Cooling air in a power supply must not slip back beneath its circuit board, from the fans' pressure side to their suction side. The gap there is 3.5 mm high, between an insulating film on the floor and the board's underside. Above the board a thin bulkhead wall runs straight from x 9.5, y 106 to x -9.5, y 179.9, in mm from the case's middle and front, and at each end it meets a plate that goes down to the floor. Board and film are notched for the fans there and end 1 mm short of each plate, at x 8.5 and x -8.5; over these notches the wall's lower edge is 5.8 above the bare floor. This part closes the gap along that wall, at up to 115 Pa, near warm mains parts; 20,000 are needed a year.

The seal has to take up uneven solder and a board that is never quite flat, so it is soft: flame-retardant closed-cell foam, 5 thick, squeezed by 30% into the 3.5 gap. Air at 115 Pa pushes on its 74 mm length with only 115 x 0.074 x 0.0035 = 0.03 N, so adhesive on one face holds it.

In plan it is a parallelogram, 10 wide and with ends square to the case, so that they butt against the two plates. It slants less than the wall above. At the front end it reaches x 10.5 and at the rear x -10.5, in each case 1 mm past the wall's end, so it overlaps the plate there. Between them the wall stays over the foam. The overlaps lie in the notches, where nothing squeezes the foam. It fills at least 3.5 of the 5.8 height, so beside each plate at most 1 x 2.3 mm stays open. Air at 115 Pa passes at no more than 14 m/s, so the two openings leak at most 2 x 0.0000023 x 14 = 0.00006 m3/s, or 0.06 litres a second. That is under 3% of the 2.5 litres a second that carry off the supply's 46 W at a rise of 15 K, and is let pass.

A steel-rule die cuts it from self-adhesive sheet in one stroke.

The model, in CadQuery:

```python
"""Foam strip. Shuts the way under the board, along the bulkhead wall."""

import cadquery as cq

W = 108
T = 1
NEST = 0.15  # play on each side between parts that go into each other
BASE_W = W - 2 * (T + NEST)
WALL_X = BASE_W / 2 - T  # the walls' inner faces
FAN_T = 15
FANS = [(30.6, 113.5), (-30.6, 189)]  # x, y
CARRIER_T = 1.6
CARRIER_X = (9.5, WALL_X - NEST)
PLATE_Y = [y - FAN_T / 2 - CARRIER_T for _, y in FANS]  # the plates' front faces; fans and leads lie behind them
WEB_Y = [PLATE_Y[0] + CARRIER_T, PLATE_Y[1]]
SEAL_W, SEAL_T = 10, 5  # foam under the board, squeezed to 3.5


def seal_corners():
    x, (near, far) = CARRIER_X[0] + 1, WEB_Y
    return [(x, near), (SEAL_W - x, far), (-x, far), (x - SEAL_W, near)]


seal = cq.Workplane("XY").polyline(seal_corners()).close().extrude(SEAL_T)

result = seal
```
